The rigid shank shell of a leg brace needs a lining against the skin. Heights are below the knee axis; angles run round the leg from the outer side, with 90 at the back.

The shell's inside is an oval, 130 x 114 mm at the knee axis and 71 x 62 at 400 mm below it. The shell wraps the calf from about -35 to 225 degrees at its widest. Under the calf only a narrow strip goes on down the outer side, to 355 mm. Rivet ends stand up to 1.7 mm out of the inside, one on the outer and one on the inner side, about 80 mm down. Round each the shell is flat and lies about 3.4 mm outside the oval. It also bulges over a 16 x 5 mm metal bar on either side, which lies between shell and lining and stays about 1 mm or more outside the oval. Across the back of the calf, 158 mm down, a stiffening bead stands up to 6.5 mm outside the oval and runs out over 22 mm above and below, which leaves a hollow behind the lining. A strap across the shin pulls with 230 N at each end and draws the leg into the shell.

It is worn all day, gets sweaty and must come out for washing. One per brace, 100 braces a year.

The rivet ends set the thickness. They stand up to 1.7 mm proud of their flats, and end over 1 mm short of the lining as it is drawn. Where the leg presses it right into a flat, 3 mm of fabric-faced foam still leaves 1.3 mm over them, less what the load squeezes out of the foam. More would only make the brace tighter or larger.

The oval tapers evenly, so the lining can be cut flat from padding sheet and laid round a cast of the leg. No moulded pad is needed.

It is one piece. The calf part wraps the back of the leg and runs roughly 15 to 30 mm past both front edges of the shell, so that these lie on foam, and a tongue runs down the outer strip to 359 mm, a little past its end. All corners are drawn as one smooth curve, so that no point starts to peel. There are no holes over the rivets, since the foam has to cover them. Strips of hook tape on the shell hold it, and it pulls out for washing.

The part in build123d (millimetres):

```python
"""Shank liner."""

import math
from build123d import *

SHANK_CAST = ((0, -35, -60, 65), (-400, -26, -45, 35.5), 0.88, (2.8, 3), 0)
LINER_T = 3
SHANK_LINER_EDGE = ((20, -24), (8, -24), (-5, -25), (-20, -31), (-37, -43), (-49, -66), (-57, -110), (-59, -140), (-54, -164), (-40, -183), (-29, -215), (-25, -260), (-21, -308), (-15, -342), (-2, -357), (22, -359), (44, -357), (54, -346), (54, -322), (55, -288),
                    (66, -262), (84, -246), (104, -237), (138, -225), (174, -208), (208, -181), (229, -146), (240, -100), (240, -62), (224, -36), (190, -26), (158, -26), (138, -40), (126, -64), (112, -86), (92, -95), (76, -87), (65, -71), (53, -49), (43, -32), (32, -25))


def polar(r, angle):
    return r * math.cos(math.radians(angle)), r * math.sin(math.radians(angle))


def cast_point(cast, angle, y, inset=0):
    low, high, ratio, fullness, taper = cast
    x, z, half = (a + (b - a) * (y - low[0]) / (high[0] - low[0]) for a, b in zip(low[1:], high[1:]))
    across, along = polar(1, angle)
    power = fullness[along > 0]
    r = (abs(along) ** power + abs(across) ** power) ** (-1 / power)
    return Vector(x + (half - inset) * r * along, y, z + (half * ratio * (1 - taper * r * along) - inset) * r * across)


def cast_normal(cast, angle):
    round_it = cast_point(cast, angle + 0.1, 0) - cast_point(cast, angle - 0.1, 0)
    return round_it.cross(cast_point(cast, angle, 1) - cast_point(cast, angle, 0)).normalized()


def on_cast(cast, angle, y, height, inset=0):
    """The point at level y that lies a given height above the cast."""
    n = cast_normal(cast, angle)
    return cast_point(cast, angle, y, inset) + Vector(n.X, 0, n.Z) * (height / (1 - n.Y**2))


def through(points, closed=False):
    return Edge.make_spline(points, periodic=closed, parameters=list(range(len(points) + closed)))


def skin(cast, levels, height, step=5):
    """A solid lofted round the cast, a given height above it."""
    return Solid.make_loft([Wire([through([on_cast(cast, a, y, height) for a in range(-90, 270, step)], True)]) for y in levels])


def trim_line(edge, count=4):
    """A smooth closed line through the given places."""
    curve = Edge.make_spline([(a, y, 0) for a, y in edge], periodic=True)
    return [(p.X, p.Y) for p in (curve.position_at(k / (count * len(edge))) for k in range(count * len(edge)))]


def trimmed(tube, cast, edge, reach):
    """What lies inside a trim line, cut square to the cast."""
    line = trim_line(edge)
    rails = [through([cast_point(cast, a, y) + cast_normal(cast, a) * h for a, y in line], True) for h in reach]
    parts = tube.split(Face.make_surface_from_curves(*rails), keep=Keep.ALL)
    return min(ShapeList(parts).solids(), key=lambda s: s.bounding_box().size.Y)


def lining(cast, edge, face=-0.05, thickness=LINER_T):
    """Sheet of even thickness that follows the cast, here the shell's inside; face is the height of its outer side, under the surface if negative."""
    low, high = min(y for _, y in edge) - 15, max(y for _, y in edge) + 15
    tube = skin(cast, (low, high), face) - skin(cast, (low - 1, high + 1), face - thickness)
    return trimmed(tube.solid(), cast, edge, (face - thickness - 2, face + 3))


with BuildPart() as liner:
    add(lining(SHANK_CAST, SHANK_LINER_EDGE))

result = liner.part
```
